Insulating a mains winding from its steel pole is this part's job, in a motor whose copper runs at about 105 °C and is cut off at 130 °C. The pole is 12 mm wide and 24 mm high, and the room beside it runs outward from 22.5 mm off the motor's axis to a yoke at 35.5 mm, which slopes in to 29 mm at 20 mm from the pole's middle; the housing leaves 12 mm beyond each end of the steel. A coil of 390 turns of 0.3 mm wire, 8.2 mm deep, is wound in place, with at least 2.5 mm of surface path from copper to steel, and 50,000 motors a year have four poles each.

The pole has a shoe at one end and the yoke at the other, so a closed bobbin cannot go on. Two halves are pushed over it from the stack's ends instead. Each is a saddle with two cheeks, moulded in flame-retardant PBT with 30% glass, which keeps its shape at the winding's temperature.

Walls are 1.75 mm, with 0.15 mm of play to the steel. The halves overlap by 2.6 mm at mid-height, so that no straight gap leads from copper to pole. On one side of the pole the lap is the wall's outer half, on the other its inner half, so two identical pieces fit each other and one mould serves both ends. The cheeks follow the sloping yoke and stand 1.2 mm past the coil, which keeps the turns from slipping off and lengthens the surface path. They reach 11.2 mm beyond the steel. Half a degree of draft frees the piece from a straight-pull mould.

CAD program (CadQuery, mm):

```python
"""Coil former. Half a coil former: a saddle with two cheeks, on the pole's end face at z = 0. Its skirts lap those of the other half."""

from math import radians, tan
import cadquery as cq

LAMINA_T, LAMINAE = 0.5, 48  # electrical steel, each sheet insulated from the next
STACK = LAMINA_T * LAMINAE
STATOR_D = 80
POLE_W = 12
SHOE_X = 22.5
YOKE_X = 35.5
YOKE_END = (29, 20)
FORMER_T, FORMER_PLAY, FORMER_DRAFT, LAP, COIL_T, CHEEK_OVER = 1.75, 0.15, 0.5, 3, 8.2, 1.2  # laps and cheeks give 2.5 or more of creepage to the iron
COIL_Y = POLE_W / 2 + FORMER_PLAY + FORMER_T + COIL_T


def slope(height, angle):
    return height * tan(radians(angle))


def pole_room(inset, y0, y1, z=0):
    """The room between shoe and yoke, from y0 to y1 across the pole on +x."""
    side = [(SHOE_X, YOKE_END[1]), YOKE_END, (YOKE_X, POLE_W / 2)]
    corners = side + [(x, -y) for x, y in reversed(side)]
    wire = cq.Workplane("XY").polyline(corners).close().offset2D(-inset, "intersection").val()
    room = (
        cq.Sketch()
        .face(wire)
        .push([(0, (y0 + y1) / 2)])
        .rect(STATOR_D, y1 - y0, mode="i")
        .reset()
    )
    return cq.Workplane("XY", origin=(0, 0, z)).placeSketch(room)


def along_pole(*corners):
    """A bar along x, with its section through corners (y, z)."""
    return cq.Workplane("YZ").polyline(corners).close().extrude(STATOR_D, both=True)


skirt, top, cheek = (STACK - LAP) / 2, FORMER_T + COIL_T + CHEEK_OVER, COIL_Y + CHEEK_OVER
lean, tongue = slope(skirt, FORMER_DRAFT), FORMER_T / 2 - 0.02
inner, outer = POLE_W / 2 + FORMER_PLAY, POLE_W / 2 + FORMER_PLAY + FORMER_T

saddle = (
    along_pole((-outer, -skirt), (outer, -skirt), (outer - lean, FORMER_T), (lean - outer, FORMER_T))
    .faces(">Z")
    .edges("|X")
    .fillet(1)
)
coil_room = (
    pole_room(FORMER_PLAY + FORMER_T, -cheek - 1, cheek + 1, -skirt)
    .extrude(skirt + top, taper=-FORMER_DRAFT)
    .cut(saddle)
)
pole = along_pole((-inner, -skirt), (inner, -skirt), (inner - lean, 0), (lean - inner, 0))
former = (
    pole_room(FORMER_PLAY, -cheek, cheek, -skirt)
    .extrude(skirt + top, taper=FORMER_DRAFT)
    .cut(coil_room)
    .cut(pole)
)

# The lap is the wall's outer half on one side of the pole, and its inner half on the other
for side, inset in ((1, FORMER_PLAY), (-1, FORMER_PLAY + FORMER_T - tongue)):
    lap, hollow = [
        pole_room(depth, *sorted((side * (POLE_W / 2 + depth), side * cheek)), -skirt).extrude(0.2 - LAP)
        for depth in (inset, inset + tongue)
    ]
    former = former.union(lap.cut(hollow))

result = former
```
